- Needed: 500,000 a year of the grounded enclosure round a four-port RJ45 jack. It must touch shielded plugs and lead their shields to the board.
- Datum: x from the row's middle, y down from the jack's roof, z forward from its rear.
- Plastic body inside: x ±29.2, y 0.2–13.1, z 0.3–21.0. Rails under it at x 27.7–28.2 both sides, back from z 17.2, widening to x 29.0 behind z 8.5.
- Ports at x ±6.985, ±20.955: openings 12.35 wide, y 2.6–9.85; latch slots below, 6.6 wide to y 11.25 and 4.36 to y 12.35. Side grooves 4.45–6.53 from port centre, y 4.7–7.5, give room beside the plug.
- Plugs 11.68 wide, with metal sides at z 16.9–19.5.
- Board top y 13.5, 1.6 thick. Ground holes 1.6: x ±29.4, z 14.87; x 0 and ±13.97, z 0.1. Pins project 1–3 mm below.
- The front 3 mm enters a 59.6 x 13.9 cut-out.
- Contact holders can push rearward, 12 N per port.

The enclosure has to spring, solder and fold round a finished body. Hard-rolled C260 brass strip of 0.2, nickel plated, does all three, and a progressive die suits the volume.

One blank gives face, roof, sides and rear. Stepped windows admit the plug and its latch. In each, two fingers 2.3 wide lean in to 11.38 apart, so an 11.68 plug moves each by 0.15. Their rounded crests touch at z 17.5, on the plug's metal.

A lip and two tabs pass under the body and stay clear of its rails. The rear flap hangs on five 2 mm bridges, so it folds lightly once the body is in. Its wings then lock over lances in the side walls, and the flap backs the contact holders.

Five legs 1.2 wide fit the 1.6 holes and project 2.2 and 2.5 below the board; a pressed bead stiffens each rear one. The front measures 59.0 x 13.3. The overlapping roof flaps stop 7.5 behind it, clear of the panel.

The model, in CadQuery:

```python
"""Shield. One blank; the rear flap hangs on five bridges and is folded down once the housing is in."""

import math

import cadquery as cq

LENGTH, HEIGHT, DEPTH = 59, 13.3, 21.2
PITCH = 13.97
PORTS = [(i - 1.5) * PITCH for i in range(4)]
DIVIDERS = [(i - 1) * PITCH for i in range(3)]
PEG_Z = 10.3
LEG_W, LEG_Z, SIDE_LEG_TIP, REAR_LEG_TIP = 1.2, PEG_Z + 4.57, 17.3, 17.6
T, BEND_R, LAP, SLIT, RELIEF = 0.2, 0.2, 0.1, 0.02, 0.3
FOLD = BEND_R + T
END = LENGTH / 2
ROOF_END = END + LAP - BEND_R
WINDOW = [(12.8, 2.3, 9.9), (7.4, 9.9, 11.7), (5.0, 11.7, HEIGHT)]  # width, from, to
FINGER_X, FINGER_Y, FINGER_W, FINGER_LEAN = 6.55, 6.1, 2.3, 8
FINGER_L, TOE_L, TOE_TURN = 3.3, 0.55, 25  # one straight leaf, as long as keeps its crest on a plug's shell to IEC 60603-7-1
LIP_END, LIP_Z = 28.5, 18.4
SIDE_Y, SKIRT, SKIRT_Z = 13.2, 12.3, 5.0
TAB_Z, TAB_END, TAB_TAPER = (8.8, 13.3), 28.4, 1.2
FLAP_W, FLAP_Z, WING_W, MITRE = 2.6, 13.7, 3.6, 0.3
LOCK_Y, LOCK_Z, LOCK_W, LOCK_L, LOCK_RISE = 10.2, 2.1, 1.2, 1.0, 22
BRIDGE_W = 2.0
BEAD_Y, BEAD_L, BEAD_W, BEAD_H = 15.3, 3.2, 0.2, 0.08  # the bead's depth and its side
FACE = DEPTH - T


def band(plane, x0, x1, y0, y1):
    """A rectangle of sheet by its edges."""
    return plane.moveTo((x0 + x1) / 2, (y0 + y1) / 2).rect(abs(x1 - x0), abs(y1 - y0)).extrude(T)


def across(y):
    """The plane at y on which points are (x, z); it faces the roof."""
    return cq.Workplane("XZ", origin=(0, y, 0))


def polar(centre, radius, angle):
    """The point at a radius and an angle from a centre."""
    a = math.radians(angle)
    return centre[0] + radius * math.cos(a), centre[1] + radius * math.sin(a)


def bend(plane, centre, start, span):
    """A bend of the shield about a centre in the plane, over a span along its normal."""
    return (
        plane.workplane(offset=span[0])
        .moveTo(*polar(centre, BEND_R, start))
        .threePointArc(polar(centre, BEND_R, start + 45), polar(centre, BEND_R, start + 90))
        .lineTo(*polar(centre, FOLD, start + 90))
        .threePointArc(polar(centre, FOLD, start + 45), polar(centre, FOLD, start))
        .close()
        .extrude(span[1] - span[0])
    )


FLAP = [(FOLD, FOLD + MITRE), (FLAP_W, FLAP_W + MITRE), (FLAP_W, FLAP_Z - FLAP_W + FOLD), (FOLD, FLAP_Z)]
WING = [(FOLD + MITRE, FOLD), (SKIRT, FOLD), (SKIRT, WING_W), (WING_W + MITRE, WING_W)]
TAB = [(END - FOLD, TAB_Z[0]), (END - FOLD, TAB_Z[1]), (TAB_END, TAB_Z[1] - TAB_TAPER), (TAB_END, TAB_Z[0])]
LIP_EDGES = [-LIP_END, *[x + side * WINDOW[2][0] / 2 for x in PORTS for side in (-1, 1)], LIP_END]
LIP_FOLDS = list(zip(LIP_EDGES[::2], LIP_EDGES[1::2]))
BRIDGES = [(x - BRIDGE_W / 2, x + BRIDGE_W / 2) for x in [FOLD + BRIDGE_W / 2 - END, *DIVIDERS, END - FOLD - BRIDGE_W / 2]]


def face_panel():
    """In (x, y), with four stepped windows, notched where the fingers bend."""
    plane = cq.Workplane("XY", origin=(0, 0, FACE))
    panel = band(plane, FOLD - END, END - FOLD, FOLD, HEIGHT - FOLD)
    for side in (-1, 1):
        panel = panel.union(band(plane, side * (LIP_END + RELIEF), side * (END - FOLD), FOLD, SIDE_Y))
    for w, y0, y1 in WINDOW:
        panel = panel.cut(plane.pushPoints([(x, (y0 + y1) / 2) for x in PORTS]).rect(w, y1 - y0).extrude(T))
    notches = plane.pushPoints([(x, FINGER_Y) for x in PORTS]).rect(2 * FINGER_X, FINGER_W + 2 * RELIEF).extrude(T)
    return panel.cut(notches)


def side_panel():
    """In (y, z), with a ground leg and the notch in which the tab bends."""
    plane = cq.Workplane("YZ", origin=(END - T, 0, 0))
    return (
        band(plane, FOLD, SIDE_Y, SKIRT_Z, DEPTH - FOLD)
        .union(band(plane, FOLD, SKIRT, FOLD, SKIRT_Z))
        .cut(band(plane, HEIGHT - FOLD - RELIEF, SIDE_Y, TAB_Z[0] - RELIEF, TAB_Z[1] + RELIEF))
        .union(band(plane, FOLD, HEIGHT - FOLD, *TAB_Z))
        .union(plane.moveTo(SIDE_Y, LEG_Z).slot2D(2 * (SIDE_LEG_TIP - SIDE_Y), LEG_W).extrude(T))
    )


def rear_panel():
    """In (x, y), with three ground legs."""
    plane = cq.Workplane("XY")
    legs = plane.pushPoints([(x, SKIRT) for x in DIVIDERS]).slot2D(2 * (REAR_LEG_TIP - SKIRT), LEG_W, 90).extrude(T)
    return band(plane, -ROOF_END, ROOF_END, FOLD, SKIRT).union(legs)


def wing_panel():
    """In (y, z), with the window that locks over the lance."""
    plane = cq.Workplane("YZ", origin=(END + LAP, 0, 0))
    window = plane.moveTo(LOCK_Y, LOCK_Z).rect(LOCK_W + 2 * RELIEF, LOCK_L + RELIEF).extrude(T)
    return plane.polyline(WING).close().extrude(T).cut(window)


def make_finger():
    """The spring finger at a window's +x edge. Its toe turns back, so that a rounded crest presses on a shielded plug."""
    lean, turned = 180 - FINGER_LEAN, 180 - FINGER_LEAN + TOE_TURN
    root = (FINGER_X, DEPTH - FOLD)
    crest = polar(root, FINGER_L, lean + 90)
    toe = polar(crest, TOE_L, turned + 90)
    return (
        across(FINGER_Y + FINGER_W / 2)
        .moveTo(*polar(root, BEND_R, 90))
        .threePointArc(polar(root, BEND_R, (90 + lean) / 2), polar(root, BEND_R, lean))
        .lineTo(*polar(crest, BEND_R, lean))
        .threePointArc(polar(crest, BEND_R, (lean + turned) / 2), polar(crest, BEND_R, turned))
        .lineTo(*polar(toe, BEND_R, turned))
        .lineTo(*polar(toe, FOLD, turned))
        .lineTo(*polar(crest, FOLD, turned))
        .threePointArc(polar(crest, FOLD, (lean + turned) / 2), polar(crest, FOLD, lean))
        .lineTo(*polar(root, FOLD, lean))
        .threePointArc(polar(root, FOLD, (90 + lean) / 2), polar(root, FOLD, 90))
        .close()
        .extrude(FINGER_W)
    )


def make_hood():
    """The shield without its rear flap."""
    # side wall with its tab, and the lance that locks the wing
    lance = (
        cq.Workplane("XZ", origin=(END, LOCK_Y, LOCK_Z - LOCK_L / 2))
        .transformed(rotate=(0, 0, -LOCK_RISE))
        .moveTo(-T / 2, (LOCK_L - SLIT - T / 2) / 2)
        .rect(T, LOCK_L - SLIT + T / 2)
        .extrude(LOCK_W / 2 - SLIT, both=True)
    )
    hood = (
        side_panel()
        .union(bend(across(SIDE_Y), (END - FOLD, DEPTH - FOLD), 0, (0, SIDE_Y - FOLD)))
        .union(bend(cq.Workplane("XY"), (END - FOLD, HEIGHT - FOLD), 0, TAB_Z))
        .union(across(HEIGHT).polyline(TAB).close().extrude(T))
        .cut(cq.Workplane("XY").box(2 * T, LOCK_W, LOCK_L).translate((END, LOCK_Y, LOCK_Z)))
        .union(lance)
    )
    # the roof's flap laps over the side wall
    hood = (
        hood.union(bend(cq.Workplane("XY"), (ROOF_END, FOLD), 270, (FOLD + MITRE, FLAP_Z)))
        .union(cq.Workplane("YZ", origin=(END + LAP, 0, 0)).polyline(FLAP).close().extrude(T))
        .mirror("YZ", union=True)
    )
    # roof, face, fingers and lip
    hood = (
        hood.union(band(across(T), -ROOF_END, ROOF_END, FOLD, DEPTH - FOLD))
        .union(bend(cq.Workplane("YZ"), (FOLD, DEPTH - FOLD), 90, (FOLD - END, END - FOLD)))
        .union(face_panel())
    )
    fingers = make_finger().mirror("YZ", union=True)
    for x in PORTS:
        hood = hood.union(fingers.translate((x, 0, 0)))
    for span in LIP_FOLDS:
        hood = hood.union(bend(cq.Workplane("YZ"), (HEIGHT - FOLD, DEPTH - FOLD), 0, span))
    return hood.union(band(across(HEIGHT), -LIP_END, LIP_END, LIP_Z, DEPTH - FOLD))


def make_beads(z):
    """The legs' beads, narrowing toward -z from a plane at z."""
    return (
        cq.Workplane("YX", origin=(0, 0, z))
        .pushPoints([(BEAD_Y, x) for x in DIVIDERS])
        .slot2D(BEAD_L + 2 * BEAD_H, BEAD_W + 2 * BEAD_H)
        .extrude(BEAD_H, taper=45)
    )


def make_rear_flap():
    flap = (
        wing_panel()
        .union(bend(across(SKIRT), (ROOF_END, FOLD), 270, (0, SKIRT - FOLD - MITRE)))
        .mirror("YZ", union=True)
        .union(rear_panel())
    )
    # a bead, pressed outward, stiffens each leg
    return flap.union(make_beads(0)).cut(make_beads(T))


shield = make_hood()
for span in BRIDGES:
    shield = shield.union(bend(cq.Workplane("YZ"), (FOLD, FOLD), 180, span))
shield = shield.union(make_rear_flap())

result = shield
```
